Each end of a robot's forearm beam needs a flange, two per robot and 400 a year, one design for both ends. Put z = 0 on the bolted face and z rising into the beam, which is eight-sided, 120 mm across inside, and welded on. The neighbour has a 90 mm H7 bore and four M10 threads on a 122 mm square; at one end that bore holds a bearing ring whose face lies at z = -6 and must be clamped (a shim behind it is picked at assembly for 0.03 mm of pinch), with an 80 mm nut reaching to z = 5. A 60 mm shaft passes through and has to find its way in blind, an 8 mm air hose passes 52 mm off the axis, toward the middle of one side of the screws' square, and the joint bears up to 3,000 N m.

One shape serves both ends if it can centre, clamp and guide at once. It is a 146 mm square plate, 20 mm thick, milled from 6061 so that it welds to the beam.

On the bolted side a spigot of 89.96 mm stands out 6 mm. It centres the forearm in the 90 mm bore and, at the wrist, presses on the bearing's ring. Behind it the bore is 83 mm wide to z = 7, which clears the nut by 1.5 mm all round and 2 mm in depth. From there it narrows to 64 mm and leads the shaft in with 2 mm to spare.

On the other side a round plug, 119.7 mm across and 10 mm long, locates the beam for welding. Welding pulls the plate out of true, so spigot and face are cut afterwards.

At 3,000 N m each M10 on the pulled side sees about 3,000 / (2 × 0.122) = 12 kN. The 9 mm hose hole is in both flanges; the neighbour at the wrist closes it there.

The part in build123d (millimetres):

```python
"""Forearm flange."""

import math
from collections import namedtuple
from build123d import *

LEAD_IN = 0.5
PILOT_PLAY = 0.04
CLEAR = {3: 3.4, 4: 4.5, 5: 5.5, 6: 6.6, 8: 9, 10: 11, 12: 13.5, 16: 17.5}
DRILL_POINT = 118
PURGE_WAY = (9, 52)
FOREARM_AF = 130
FOREARM_WALL = 5
FLANGE_SIDE, FLANGE_THICK, FLANGE_SCREWS, FLANGE_BORE, FLANGE_SPIGOT = 146, 20, 122, 83, (6, 10)
FLANGE_GUIDE = (64, 7)  # the bore that leads the 60 mm shaft in, and where it begins
WRIST_BEARING = (60, 90, 13)
Z = Vector(0, 0, 1)
CUT = Mode.SUBTRACT


def point(place, x=0, y=0, z=0):
    return (place * Pos(x, y, z)).position


def heading(place, x=0, y=0, z=1):
    return point(place, x, y, z) - place.position


def corners_of(size, z=0, place=Location()):
    return [point(place, i * size[0] / 2, j * size[1] / 2, z) for i, j in ((1, 1), (-1, 1), (-1, -1), (1, -1))]


def outward(a, b):
    """The normal of the tangent from circle a to circle b, going round anticlockwise."""
    angle = math.atan2(b[1] - a[1], b[0] - a[0]) - math.acos((a[2] - b[2]) / math.dist(a[:2], b[:2]))
    return Vector(math.cos(angle), math.sin(angle))


def hull(circles, inset=0):
    """The face inside a band drawn round circles (x, y, radius), listed anticlockwise."""
    edges = []
    for before, this, after in zip(circles[-1:] + circles[:-1], circles, circles[1:] + circles[:1]):
        centre, radius, a, b = Vector(this[:2]), this[2] - inset, outward(before, this), outward(this, after)
        half = (math.degrees(math.atan2(b.Y, b.X) - math.atan2(a.Y, a.X)) % 360) / 2
        edges.append(Edge.make_three_point_arc(centre + a * radius, centre + a.rotate(Axis.Z, half) * radius, centre + b * radius))
        edges.append(Edge.make_line(centre + b * radius, Vector(after[:2]) + b * (after[2] - inset)))
    return Face(Wire(edges))


def rounded(width, height, radius, x=0, y=0):
    return [(x + i * (width / 2 - radius), y + j * (height / 2 - radius), radius) for i, j in ((1, 1), (-1, 1), (-1, -1), (1, -1))]


def outline(points):
    return Face(Wire.make_polygon([Vector(p) for p in points]))


def disc(d, x=0, y=0):
    return Face(Wire.make_circle(d / 2, Plane((x, y, 0))))


def lift(face, z0, z1, draft=0, mode=Mode.ADD, place=Location()):
    """Extrudes a face of the XY plane from z0 to z1; with draft it narrows on the way."""
    face = face.moved(place * Pos(0, 0, z0))
    extrude(face if face.normal_at().dot(heading(place)) * (z1 - z0) > 0 else -face, abs(z1 - z0), taper=draft, mode=mode)


def rod(d, z0, z1, mode=Mode.ADD, place=Location()):
    lift(disc(d), z0, z1, 0, mode, place)


def spin(points, mode=Mode.ADD, place=Location()):
    """Revolves a half section (radius, z) about the place's z."""
    revolve(outline([point(place, r, 0, z) for r, z in points]), Axis(place.position, heading(place)), mode=mode)


def seat(d, mouth, floor, place=Location()):
    """A machined bore with a lead-in at its mouth."""
    s = math.copysign(1, floor - mouth)
    spin([(0, mouth - s), (d / 2 + LEAD_IN, mouth - s), (d / 2 + LEAD_IN, mouth), (d / 2, mouth + s * LEAD_IN), (d / 2, floor), (0, floor)], CUT, place)


Holes = namedtuple("Holes", "points way d depth through pitch reamed sink pointed", defaults=(False,))  # a pointed sink ends in its drill's cone


def drilled(points, way, d, depth, through=True, sink=None):
    """Holes from points along way; sink is a counterbore's diameter and depth."""
    return Holes([Vector(p) for p in points], Vector(way), d, depth, through, None, False, sink)


def first_drill(holes):
    """Diameter and depth of the drill that goes ahead of a tap or reamer."""
    if holes.pitch:
        d = holes.d - holes.pitch
        return round(d + 0.01, 1) if d < 13 else round(2 * d) / 2, holes.depth + (0 if holes.through else 3 * holes.pitch)
    if holes.reamed:
        return round(holes.d - (0.2 if holes.d < 13 else 0.5), 1), holes.depth + (0 if holes.through else 0.5)
    return holes.d, holes.depth


def drill(*groups):
    cutters = []
    for holes in groups:
        sizes = {(holes.d, holes.depth + holes.through), holes.sink} | (set() if holes.through else {first_drill(holes)})
        cutters += [Solid.make_cylinder(d / 2, depth + 1, Plane(p - holes.way, z_dir=holes.way)) for d, depth in sizes - {None} for p in holes.points]
        if holes.pointed:
            r, depth = holes.sink[0] / 2, holes.sink[1]
            cutters += [Solid.make_cone(r, 0, r / math.tan(math.radians(DRILL_POINT / 2)), Plane(p + holes.way * depth, z_dir=holes.way)) for p in holes.points]
    add(cutters, mode=CUT)


FLANGE_EDGE, FLANGE_PLUG = rounded(FLANGE_SIDE, FLANGE_SIDE, 12), FOREARM_AF - 2 * FOREARM_WALL - 0.3
FLANGE_HOLES = drilled(corners_of((FLANGE_SCREWS, FLANGE_SCREWS), FLANGE_THICK), -Z, CLEAR[10], FLANGE_THICK)
FLANGE_PURGE_HOLE = drilled([(0, PURGE_WAY[1], FLANGE_THICK + FLANGE_SPIGOT[1])], -Z, PURGE_WAY[0], FLANGE_THICK + FLANGE_SPIGOT[1])  # at the wrist's end the neighbour closes it


def spigot(d, foot, tip):
    s = math.copysign(LEAD_IN, tip - foot)
    spin([(0, foot), (d / 2, foot), (d / 2, tip - s), (d / 2 - LEAD_IN, tip), (0, tip)])


with BuildPart() as flange:
    lift(hull(FLANGE_EDGE), 0, FLANGE_THICK)
    spigot(WRIST_BEARING[1] - PILOT_PLAY, 0, -FLANGE_SPIGOT[0])
    spigot(FLANGE_PLUG, FLANGE_THICK, FLANGE_THICK + FLANGE_SPIGOT[1])
    rod(FLANGE_BORE, -FLANGE_SPIGOT[0], FLANGE_GUIDE[1], CUT)
    seat(FLANGE_GUIDE[0], FLANGE_THICK + FLANGE_SPIGOT[1], 0)
    seat(FLANGE_GUIDE[0], FLANGE_GUIDE[1], FLANGE_THICK)
    drill(FLANGE_HOLES, FLANGE_PURGE_HOLE)

result = flange.part
```
